Eight of these pins tie the two output hubs of a wheel reducer together and take the torque from its discs; that makes 16,000 a year.

The hubs' faces must stand 23.4 mm apart, and this distance sets the running gap and the bearings' preload. Each hub has eight flat-bottomed sockets, 4 mm deep, on a 42 mm circle: 5.98 mm in the front hub, where the pins stay for good, and 6.02 mm in the rear one, which is slipped on last. An M3 screw runs through each pin from the rear hub into the front one and clamps the hubs together.

Between the hubs, a loose steel roller turns on the pin in grease. At peak torque it presses on the pin with 750 N, centred 5.1 mm from one hub or the other. The hubs' twist adds 2.2 N m at each end.

The pin is a spacer, a beam and a roller's journal. Length matters most: 23.4 mm plus two 4 mm sockets make 31.4 mm. The pins are ground to length in sets, so that the hubs stand parallel.

The outside is 6 mm, a 0.02 mm press in front and a slip fit behind. A 3.2 mm bore passes the M3 screw. Clamped in both hubs, the pin sees 750 × 5.1 × 18.3² / 23.4² = 2,340 N mm at the nearer one, plus 2,200 from the twist. On a section of 19.5 mm³ that is about 230 MPa, low for hardened 100Cr6, which is chosen for the rolling surface.

Both ends taper to 5.5 mm over 0.8 mm, so they find their sockets. The ends are alike, so a pin can't go in the wrong way round. Pins are drilled and parted off bar, hardened, then ground.

CAD program (FreeCAD, mm):

```python
"""Output pin."""

import FreeCAD as App
import Part
from FreeCAD import Vector

DISC_T = 10
DISC_PLAY = 0.1
NEEDLE_W = 13
OUTPUT_PIN_D = 6
OUTPUT_PIN_BORE = 3.2
PIN_SOCKET, PIN_LEAD = 4, (0.25, 0.8)  # the pins bottom in sockets of this depth, and so space the hubs; their taper's depth and length
GEAR_GAP = DISC_T + NEEDLE_W + 4 * DISC_PLAY
OUTPUT_PIN_L = GEAR_GAP + 2 * PIN_SOCKET


def half_section(*contours):
    """The half section of a round piece, from contours of (diameter, z) that all run the same way."""
    points = contours[0] + (contours[1][::-1] if len(contours) > 1 else [(0, contours[0][-1][1]), (0, contours[0][0][1])])
    corners = [Vector(d / 2, 0, z) for d, z in points]
    return Part.Face(Part.makePolygon(corners + corners[:1]))


PIN_TIP_D = OUTPUT_PIN_D - 2 * PIN_LEAD[0]
OUTPUT_PIN_OUTSIDE = [(PIN_TIP_D, 0), (OUTPUT_PIN_D, PIN_LEAD[1]), (OUTPUT_PIN_D, OUTPUT_PIN_L - PIN_LEAD[1]), (PIN_TIP_D, OUTPUT_PIN_L)]

pin = half_section(OUTPUT_PIN_OUTSIDE, [(OUTPUT_PIN_BORE, 0), (OUTPUT_PIN_BORE, OUTPUT_PIN_L)]).revolve(Vector(0, 0, 0), Vector(0, 0, 1), 360)

result = pin
Part.show(result)
```
